- Fills the gap between a small servo and the side plate it is screwed to. One goes on each face of the servo.
- Gap: 2.66 mm, from the servo's flange to the plate.
- Datum: the servo's output axis, x toward its nose.
- M2.5 screws pass through from the plate into the servo at (5, ±15), (-12, ±15), (-29, ±15) and (-35.3, ±8.5).
- Must stay clear: the output disc, 22 mm across, and a raised middle 22 mm wide that reaches back to x -31.5.
- The servo's case is 35.6 mm wide, from x 12.5 to -38.1.
- The joint passes on the servo's torque, up to 3.1 N m.
- Indoors. Twelve a year.

Eight loose washers on each face would be awkward to hold in a closed gap, so one flat frame carries all eight holes. It is laser-cut from aluminium sheet of 3 mm and milled on one face to 2.66 mm, the thickness of the gap, since the usual sheets are 2.5 and 3 mm.

The holes are 2.7 mm, so the servo and plate locate each other and the shim only packs. The window clears the raised middle by 0.4 mm all round and the output disc by 0.7 mm. That leaves at least 2 mm of metal round every screw.

The outline is 37 mm wide, 0.7 mm past the case on each side. The frame ends at x 9.5 and is open between its two front arms, since no screw lies ahead of x 5.

The model, in FreeCAD:

```python
"""Servo shim. Packs the narrow spread servo out to the side plates."""

import FreeCAD as App
import Part
from FreeCAD import Vector

SHIM = 2.66
CLEAR = {2: 2.2, 2.5: 2.7, 3: 3.4, 4: 4.2, 5: 5.3, 6: 6.2}
SMALL = dict(tail=38.1, width=35.6, boss_tail=31.5, boss_width=22, horn=22,
             holes=[(x, s * y) for x, y in ((5, 15), (-12, 15), (-29, 15), (-35.3, 8.5)) for s in (1, -1)])  # Dynamixel MX-28
SERVO_PLAY = 0.4


def outline(corners):
    """A plate with straight sides through corners (x, y, radius)."""
    points = [Vector(x, y, 0) for x, y, _ in corners]
    plate = Part.Face(Part.makePolygon(points + points[:1])).extrude(Vector(0, 0, SHIM))
    for x, y, radius in corners:
        if radius:
            middle = Vector(x, y, SHIM / 2)
            plate = plate.makeFillet(radius, [e for e in plate.Edges if e.CenterOfMass.distanceToPoint(middle) < 1e-4])
    return plate


def holes(d, spots):
    return [Part.makeCylinder(d / 2, SHIM, Vector(x, y, 0)) for x, y in spots]


def servo_boss(servo, play=0.0):
    """The raised middle of a servo's face, with chamfered tail corners."""
    tail, half, cut = -servo["boss_tail"] - play, servo["boss_width"] / 2 + play, 4
    return outline([(0, -half, 0), (0, half, 0), (tail + cut, half, 1), (tail, half - cut, 1), (tail, cut - half, 1), (tail + cut, -half, 1)])


def servo_seat(servo):
    """The window and the screw holes of a plate that lies on a servo's flange."""
    boss = servo_boss(servo, SERVO_PLAY)
    horn = Part.makeCylinder(servo["horn"] / 2 + SERVO_PLAY + 0.3, SHIM)
    return boss.multiFuse([horn] + holes(CLEAR[2.5], servo["holes"]))


front, back, half = 9.5, SMALL["tail"] + 0.7, SMALL["width"] / 2 + 0.7
shim = outline([(front, -half, 1), (front, half, 1), (-back, half, 3), (-back, -half, 3)])
shim = shim.cut(servo_seat(SMALL))
opening = SMALL["boss_width"] + 2 * SERVO_PLAY
shim = shim.cut(Part.makeBox(2 * front, opening, SHIM, Vector(0, -opening / 2, 0)))

result = shim.removeSplitter()
Part.show(result)
```
